Two a year of the pressure tube for a robot's electronics, rated for 30 m of sea water. Each end is closed by a cap: a 152.4 mm flange that lies on the tube's end, a 148.9 mm collar 8.5 mm long, then a 146.9 mm spigot to 28 mm. Two 3.5 mm O-rings sit in the spigot's 141.4 mm grooves, which start 14 and 21 mm from the flange. Six M4 threads point outward from the collar, 5 mm from the flange.

The caps' inner floors lie 3 mm inside the tube's ends. One carries a tray 200 mm long, the other a converter 28 mm high, and the leads want 20 mm between them. Two supports grip the outside at 152.4 mm diameter. The O-rings must survive repeated opening.

Tray, leads and converter add up to 248 mm between the cap floors, so the tube is 255 mm long. It is cut from 6061-T6 tube, 152.4 mm with a 3.175 mm wall, so only the ends need machining.

Outside pressure is 0.30 MPa. Even as a long tube without help from its caps it would buckle only at 2 × 69,000 / 0.89 × (3.175 / 149.2)³ = 1.5 MPa. The sealing seats are bored to 147 mm, which just cleans up the raw bore and leaves 2.7 mm of wall and 8.5 MPa of hoop stress.

The ends are shaped for the O-rings. They stand about 148.4 mm across before they are squeezed, so a 149 mm mouth, 9 mm long, lets them pass the screw holes untouched. A 15° taper then presses them gently into the seat. The mouth's wall is only 1.7 mm, but it lies outside the seals, with water on both sides. Hard anodising covers the tube against wear and salt.

CAD program (OpenSCAD, mm):

```openscad
// Hull tube.

$fn = 96;

TUBE_D = 152.4;
TUBE_WALL = 3.175;
SEAT_D = 147;
SEAT_L = 30;
MOUTH_D = 149;   // wider than the O-rings, so that they pass the screw holes untouched
MOUTH_L = 9;
SEAL_LEAD = 15;  // the lead-in's angle
CAP_SCREW_Z = 5;
HULL_L = 255;
CLEARANCE = 4.5; // M4
eps = 0.01;

// Clearance hole for a screw, down along -z.
module clear(depth) {
    translate([0, 0, -depth])
        cylinder(h = depth + eps, d = CLEARANCE);
}

// Each end has a wide mouth for the screws, then a lead-in to the seat of the cap's O-rings.
module tube_profile(length) {
    mouth = MOUTH_D / 2;
    seat = SEAT_D / 2;
    raw = TUBE_D / 2 - TUBE_WALL;
    lead = round(10 * (mouth - seat) / tan(SEAL_LEAD)) / 10;
    end = [
        [mouth + 0.3, 0], [mouth, 0.3], [mouth, MOUTH_L],
        [seat, MOUTH_L + lead], [seat, SEAT_L], [raw, SEAT_L + 1]
    ];
    polygon(concat(
        [[TUBE_D / 2, 0], [TUBE_D / 2, length]],
        [for (p = end) [p[0], length - p[1]]],
        [for (i = [len(end) - 1 : -1 : 0]) end[i]]
    ));
}

module radial(z, count = 6, first = 0) {
    for (k = [0 : count - 1])
        rotate([0, 0, first + 360 * k / count])
            translate([TUBE_D / 2, 0, z])
                rotate([0, 90, 0])
                    children();
}

module tube_holes(length) {
    for (z = [CAP_SCREW_Z, length - CAP_SCREW_Z])
        radial(z) clear(4);
}

difference() {
    rotate_extrude($fn = 360) tube_profile(HULL_L);
    tube_holes(HULL_L);
}
```
